Design the body of a 4.4 kW servo motor, 155 mm long, joining two end brackets. Measure rearward from its front end.

- Steel stator, 160 diameter: from 24 to 134. It passes 71.1 N m into the body at 100 °C and sheds about 230 W of winding loss, plus the core's own loss, into still air.
- Front spigot: 160.9 with an O-ring to 7, then 160.5 to 16. Rear spigot: 158, 8 long; its O-ring needs an unbroken end face from radius 82 to 85.
- Each bracket: four M10 screws on radius 92, at 60, 150, 240 and 330 degrees anticlockwise from horizontal, seen from the front.
- On top: a 56 × 50 connector foot centred at 126, with M4 screws there 11.5 either side of centre; an M4 earth screw at 106; a 12 × 17 lead bush, corner radius 5, at 143.

Machine bolts at 45 degrees on radius 100 need tool room. Stay within 180 square. We need 3,000 a year.

Everything outside runs lengthwise, so I extrude 6063-T6 and saw it to length. Fifteen fins on each side, about 3 mm thick, stand over a round wall of 87 mm radius. Corner notches at 55 mm from the axis clear the machine bolts. The gaps over the side screws are only 2.5 mm deep, which keeps metal round the threads.

The stator is shrunk in: the bore is 159.75 for a 160 core. At 100 °C about 0.1 mm of that grip is left, enough for well over 71 N m. A shoulder at 134 stops the core.

Shrinking pulls the spigot seats out of true, so they are finished afterwards. The O-ring's band is 161 across, wider than the 160.5 seat, so the spigot's land cannot score it. The top keeps a flat strip 58 wide for the foot. M10 threads are 22 deep; two 11 mm bores lighten shoulders that carry no screw.

The body misses its heat duty in still air. Fins included, it has about 0.17 m² of surface; at 10 W/m²K, and at 100 °C in a 40 °C room, that sheds 0.17 × 10 × 60 = 100 W, less than half of the winding's 230 W. No body within this brief cures that. The winding's loss alone needs 230 / (10 × 60) = 0.38 m², over twice what is here. Only 10 mm lies between the core and the 180 square at each side, and the gaps between the fins, 4 to 5.5 mm wide, are already narrow for still air.

So the lead engineer has to choose. Either the motor is rated on a metal machine face that draws the other 130 W and the core's loss through the front bracket, or it is rated in still air for less torque. Winding loss goes with the square of torque, so that leaves at most √(100 / 230) = 0.66 of the continuous torque, and less once the core's loss is counted. I would take the machine face, since the motor is bolted to a machine anyway. Until a heat run on that mounting keeps the body under 100 °C, the motor must be rated for less torque.

CAD program (build123d, mm):

```python
"""Frame. Its front end lies on z = 0 and its rear end on z = -155, with y up.

Stations (..._AT) count from the motor's mounting face, 20 mm ahead of the front end, and are negative toward the rear.
"""

from math import radians, sqrt, tan
from build123d import *

SIDE = 180
HALF = SIDE / 2
DRILL = {2: 1.6, 3: 2.5, 4: 3.3, 10: 8.5, 12: 10.2}
POINT = 118
FRAME_AT, FRAME_L = -20, 155
WALL_R, NOTCH = 87, 55
FINS, FIN_T = (0, 7, 14, 21, 29, 37, 45, 53.5), 3
BOSS_GAPS, BOSS_GAP_DEPTH = 2, 2.5  # the gaps over each screw are shallow
STRIP_W, GROOVE_W, GROOVE_DEPTH = 58, 4, 3
RIB_PITCH, RIB_DEPTH = 2, 0.6
SHOULDER_RIBS, NOTCH_RIBS, ARC_RIBS, ARC_RIB_STEP = 8, 10, 6, 1.8
TIE_R, TIE_ANGLE, TIE_THREAD, TIE_HOLE = 92, 60, 22, 27
VOID_D = 11  # lightens the shoulders that carry no screw
FRONT_BAND_D, FRONT_BAND_L = 161, 7  # the O-ring's band is wider than the seat, so that the spigot can't score it
FRONT_SEAT_D, REAR_SEAT_D, MOUTH_D, MOUTH_L = 160.5, 158, 160, 4  # sizes with the stator shrunk in
SEAT_STOCK, RUN_OUT = 0.2, 1  # the seats keep their stock until the stator is in, and are then finished as deep as the spigots go
WINDOW_AT, WINDOW_L, WINDOW_W, WINDOW_R = -163, 12, 17, 5  # for the phase leads, behind the core
EARTH_AT = -126
SPIGOT_END_AT = -36
REAR_SPIGOT_L = 8
STATOR_D = 160
SHRINK = 0.25  # the frame goes on at 180 C; 0.1 of grip is left at 100 C, and it lets go only past 155 C
CORE_AT, LAYERS, LAYER_T = -44, 220, 0.5  # the stack is built to its length within one sheet
CORE_L = LAYERS * LAYER_T
CORE_END = CORE_AT - CORE_L
POWER_AT = -149
FOOT_SHIFT = 3
FOOT_SCREW_Y = 11.5
FRAME_TOP_SCREWS = ((0, EARTH_AT), (FOOT_SCREW_Y, POWER_AT + FOOT_SHIFT), (-FOOT_SCREW_Y, POWER_AT + FOOT_SHIFT))


def section(points):
    """A half section (radius, z) to revolve about Z."""
    with BuildSketch(Plane.XZ) as sketch:
        Polygon(*points, align=None)
    return sketch.sketch


def drill_hole(d, depth):
    """A blind hole that runs down from z = 0 and ends in the drill's point."""
    with BuildPart() as hole:
        revolve(section([(0, 0), (d / 2, 0), (d / 2, -depth), (0, -depth - d / 2 / tan(radians(POINT / 2)))]), Axis.Z)
    return hole.part


def tap_hole(size, thread, depth):
    with BuildPart() as hole:
        add(drill_hole(DRILL[size], depth))
        Cylinder(size / 2, thread, align=(Align.CENTER, Align.CENTER, Align.MAX))
    return hole.part


def frame_profile():
    """The outside of the extrusion."""
    gaps = [((a + b) / 2, b - a - FIN_T) for a, b in zip(FINS, FINS[1:])]
    with BuildSketch() as sketch:
        Rectangle(SIDE, 2 * NOTCH)
        Rectangle(2 * NOTCH, SIDE)
        Circle(WALL_R)
        for turn in (1, -1):
            for way in (1, -1):
                for k, (y, width) in enumerate(gaps):
                    over_screw = way < 0 and k >= len(gaps) - BOSS_GAPS
                    floor = HALF - BOSS_GAP_DEPTH if over_screw else sqrt(WALL_R**2 - y**2)
                    with Locations((turn * (floor + HALF / 2), turn * way * y)):
                        RectangleRounded(HALF, width, 1.5, mode=Mode.SUBTRACT)
        fillet(sketch.vertices().filter_by(lambda v: max(abs(v.X), abs(v.Y)) > HALF - 0.01), 0.9)
        with GridLocations(STRIP_W + GROOVE_W, SIDE, 2, 2):
            RectangleRounded(GROOVE_W, 2 * GROOVE_DEPTH, 1, mode=Mode.SUBTRACT)
        ribs = [(STRIP_W / 2 + GROOVE_W + RIB_PITCH * (k + 1), HALF) for k in range(SHOULDER_RIBS)]
        ribs += [spot for k in range(NOTCH_RIBS) for spot in ((NOTCH, HALF - RIB_PITCH * (k + 1)), (HALF - RIB_PITCH * (k + 1), NOTCH))]
        with Locations(*[(i * x, j * y) for x, y in ribs for i in (1, -1) for j in (1, -1)]):
            RegularPolygon(RIB_DEPTH, 4, mode=Mode.SUBTRACT)
        for k in range(ARC_RIBS):
            with PolarLocations(WALL_R + 0.1, 4, 45 + ARC_RIB_STEP * (k - (ARC_RIBS - 1) / 2)):
                RegularPolygon(RIB_DEPTH + 0.3, 4, mode=Mode.SUBTRACT)
        with PolarLocations(TIE_R, 2, 180 - TIE_ANGLE):
            Circle(VOID_D / 2, mode=Mode.SUBTRACT)
    return sketch.sketch


def frame_seats(stock=0.0):
    """(radius, z) from each end inward: band of the O-ring and seat of the front spigot; mouth and seat of the rear spigot."""
    band, front, rear, mouth = (d / 2 - stock for d in (FRONT_BAND_D, FRONT_SEAT_D, REAR_SEAT_D, MOUTH_D))
    front_end, rear_end = SPIGOT_END_AT - FRAME_AT, REAR_SPIGOT_L - FRAME_L
    return ([(band + 0.7, 0), (band, -2), (band, -FRONT_BAND_L), (front, -FRONT_BAND_L - 1), (front, front_end), (FRONT_SEAT_D / 2 - SEAT_STOCK, front_end - RUN_OUT)],
            [(mouth, -FRAME_L), (rear, MOUTH_L - FRAME_L), (rear, rear_end), (REAR_SEAT_D / 2 - SEAT_STOCK, rear_end + RUN_OUT)])


def frame_bore(stock=0.0):
    """(radius, z): the front seats, seat and shoulder of the stator, the rear seat."""
    front, rear = frame_seats(stock)
    seat, start, stop = (STATOR_D - SHRINK) / 2, CORE_AT - FRAME_AT, CORE_END - FRAME_AT
    return [*front, (front[-1][0], start + 1), (seat, start), (seat, stop), (rear[-1][0], stop), *reversed(rear)]


with BuildPart() as part:
    extrude(frame_profile(), -FRAME_L)
    revolve(section([(0, 0), *frame_bore(), (0, -FRAME_L)]), Axis.Z, mode=Mode.SUBTRACT)
    for z, flip in ((0, 0), (-FRAME_L, 180)):
        with Locations((0, 0, z)), PolarLocations(TIE_R, 4, TIE_ANGLE):
            add(tap_hole(10, TIE_THREAD, TIE_HOLE), rotation=(flip, 0, 0), mode=Mode.SUBTRACT)
    with BuildSketch(Plane.ZX.offset(HALF)):
        with Locations((WINDOW_AT - FRAME_AT, 0)):
            RectangleRounded(WINDOW_L, WINDOW_W, WINDOW_R)
        with Locations(*[(station - FRAME_AT, x) for x, station in FRAME_TOP_SCREWS]):
            Circle(2)
    extrude(amount=-NOTCH / 2, mode=Mode.SUBTRACT)

result = part.part
```
